An exoskeleton's foot plate needs a walking surface for smooth indoor floors. Two load-sensing pads, under toes and heel, lie directly above it in a flat bed, and must feel the floor through it.

- Area to cover, left foot from above, in mm; x outward from the foot's middle line, y backward from the ankle. Toe arc: radius 36 about (0, −202). Then corners (52, −160) R90, (52, −105) R16, (81, −105) R2, (81, 40) R2 and (42, 40) R10. Heel arc: radius 47 about (−8, 29). Then (−44, −48) R70 and (−66, −125) R80. The right foot is its mirror image.
- Load: 1,000 N from the wearer plus the machine's weight, at times on one foot.
- It must grip when the foot pushes forward or back.
- At most 6 mm thick, since it raises the wearer.
- It wears, so it should be cheap to renew. 80 a year.

Flat rubber sheet, 4 mm thick, does this without a mould. It is soft enough to pass the floor's pressure on to the sensing pads, and keeps 2 mm below the height limit.

The outline follows the whole area given, including the tab on the outer side, so no bare edge of the foot touches the floor.

A moulded tread would need a tool, so the grip comes from the cut itself. Seventeen notches on each side, 15 mm apart, run 9 mm in from the edge. They are 4 mm wide with round ends, and go right through. Their edges lie across the walking direction. The middle stays whole under the sensing pads.

These seventeen stop 52 mm short of the heel's end. With them alone, the part that lands first, and pushes forward, would be plain rubber: it would grip a dry floor, but could slide on a wet one. So there are two more notches on each side of the heel, at y = 47 and y = 62, 4 mm wide and running 20 mm in from the edge. They are open at the edge, so water can get out, and at least 25 mm of rubber stays whole between them.

The laser cuts outline and notches in one pass. Both faces are alike, so the same piece turned over fits the other foot, and only one spare has to be stocked. It is bonded on.

CAD program (FreeCAD, mm):

```python
"""Sole."""

import FreeCAD as App
import Part
from FreeCAD import Vector
from math import asin, atan2, ceil, cos, degrees, hypot, radians, sin, tan

ANKLE_X = 188
FOOT_X = 114
YOKE_REACH = 40
BLADE_HALF = 5
TOE_Y, HEEL_Y, TAB_FRONT, TAB_BACK = -238, 76, -105, YOKE_REACH  # the heel reaches far enough back for the empty frame to stand
SOLE = 4
TREAD_PITCH = 15
HEEL_TREAD = (47, 62)  # behind the tab and the heel's sensing pad


def polar(r, angle):
    return r * cos(radians(angle)), r * sin(radians(angle))


class Round(tuple):
    """A circle (x, y, r) that an outline wraps round, anticlockwise."""


def arc_corners(x, y, r, start, end):
    """An anticlockwise arc as rounded corners."""
    count = ceil((end - start) / 100)
    step = (end - start) / count
    spots = [polar(r / cos(radians(step / 2)), start + (k + 0.5) * step) for k in range(count)]
    return [(x + u, y + v, r) for u, v in spots]


def corners(points):
    def normal(a, b):
        ra, rb = (p[2] if isinstance(p, Round) else 0 for p in (a, b))
        return degrees(atan2(b[1] - a[1], b[0] - a[0]) - asin((rb - ra) / hypot(b[0] - a[0], b[1] - a[1]))) - 90

    out = []
    for k, p in enumerate(points):
        if isinstance(p, Round):
            start = normal(points[k - 1], p)
            out += arc_corners(*p, start, start + (normal(p, points[(k + 1) % len(points)]) - start) % 360)
        else:
            out.append(p)
    return out


def path(points):
    """Lines and arcs through corners (x, y, radius), as a closed wire."""
    points, turns = corners(points), []
    for k, (x, y, r) in enumerate(points):
        here = Vector(x, y, 0)
        if not r:
            turns.append((here,))
            continue
        back, on = ((Vector(*points[(k + i) % len(points)][:2], 0) - here).normalize() for i in (-1, 1))
        half = back.getAngle(on) / 2
        middle = (back + on).normalize()
        turns.append((here + back * (r / tan(half)), here + middle * (r / sin(half) - r), here + on * (r / tan(half))))
    edges = []
    for turn, following in zip(turns, turns[1:] + turns[:1]):
        if len(turn) == 3:
            edges.append(Part.Arc(*turn).toShape())
        if (following[0] - turn[-1]).Length > 1e-6:
            edges.append(Part.makeLine(turn[-1], following[0]))
    return Part.Wire(edges)


def oblong(x0, x1, y0, y1, r=0):
    return [(x0, y0, r), (x1, y0, r), (x1, y1, r), (x0, y1, r)]


def centred(w, h, r=0, x=0, y=0):
    return oblong(x - w / 2, x + w / 2, y - h / 2, y + h / 2, r)


def pad(outline, start, end):
    """Extrudes an outline along z."""
    face = Part.Face(path(outline)).translated(Vector(0, 0, start))
    return face.extrude(Vector(0, 0, end - start))


TAB_X = ANKLE_X + BLADE_HALF + 2 - FOOT_X
FOOT_OUTLINE = [
    Round((0, TOE_Y + 36, 36)),
    (52, -160, 90),
    (52, TAB_FRONT, 16),
    (TAB_X, TAB_FRONT, 2),
    (TAB_X, TAB_BACK, 2),
    (42, TAB_BACK, 10),
    Round((-8, HEEL_Y - 47, 47)),
    (-44, -48, 70),
    (-66, -125, 80),
]


def make_sole():
    rim = Part.Face(path(FOOT_OUTLINE))
    piece = pad(FOOT_OUTLINE, -SOLE / 2, SOLE / 2)
    tread = [(y, 9) for y in range(TOE_Y + TREAD_PITCH + 5, TAB_BACK - TREAD_PITCH, TREAD_PITCH)] + [(y, 20) for y in HEEL_TREAD]
    notches = []
    for y, deep in tread:  # notches, so deep from the edge
        row = rim.common(Part.makeLine(Vector(-100, y, 0), Vector(100, y, 0)))
        ends = [v.X for v in row.Vertexes]
        for x in (min(ends) + deep - 15, max(ends) - deep + 15):
            notches.append(pad(centred(30, 4, 2, x, y), -SOLE, SOLE))
    return piece.cut(notches).removeSplitter()


result = make_sole()
Part.show(result)
```
